Design the ring that closes each end of a magnet rotor. Measure from the end of the magnet field, outward.

The rotor body offers a seat of 90.08 diameter from 0 to 5, where it ends. The magnets are 109 across. A fibre band is wound over them and on over this ring as far as 7 mm, so the surface must continue level. At one end a brake flange of 86 diameter turns with the rotor directly beyond the seat and must stay clear.

After assembly the balancer adds up to 1 g of putty, 3 mm thick and 3.5 wide, which must not be thrown off at 4,500 rpm. The ring lies next to the magnets' ends and must not short their flux. The rotor runs at 110 C. Two per motor, 6,000 a year.

Flux rules out plain steel, so the ring is turned from 304 stainless hollow bar.

Its outside is 109, level with the magnets, and 9 mm long, which supports the band over its full 7 mm of overlap.

The bore of 90.00 presses onto the 90.08 seat. Hoop stress cannot exceed 0.08/90 × 193,000 = 172 MPa, below the steel's 205 MPa yield. Stainless grows more than the rotor's steel, by about 0.04 mm at 110 C, so half of the grip remains when hot.

Beyond the seat the bore opens to 100 for the last 4 mm. This lip faces inward, so speed presses the putty into it. It also clears the 86 brake flange by 7 mm all round.

The model, in FreeCAD:

```python
"""End ring."""

import FreeCAD as App
import Part
from FreeCAD import Vector

LEAD_IN = 0.5
MAGNET_BORE = 101
MAGNET_T = 4
SLEEVE_STEP_D, SLEEVE_STEP = 90, 5
END_RING_LIP = 4
END_RING_LIP_D = 100
MAGNET_D = MAGNET_BORE + 2 * MAGNET_T


def turned(points):
    """Revolves a section of (radius, z) corners about z."""
    corners = [Vector(r, 0, z) for r, z in points]
    section = Part.Face(Part.makePolygon(corners + corners[:1]))
    return section.revolve(Vector(0, 0, 0), Vector(0, 0, 1), 360)


END_RING_L = SLEEVE_STEP + END_RING_LIP
END_RING_BORE = [(END_RING_LIP_D / 2, END_RING_L), (END_RING_LIP_D / 2, SLEEVE_STEP), (SLEEVE_STEP_D / 2, SLEEVE_STEP), (SLEEVE_STEP_D / 2, LEAD_IN), (SLEEVE_STEP_D / 2 + LEAD_IN, 0)]

end_ring = turned([(MAGNET_D / 2, 0), (MAGNET_D / 2, END_RING_L - LEAD_IN), (MAGNET_D / 2 - LEAD_IN, END_RING_L), *END_RING_BORE])

result = end_ring
Part.show(result)
```
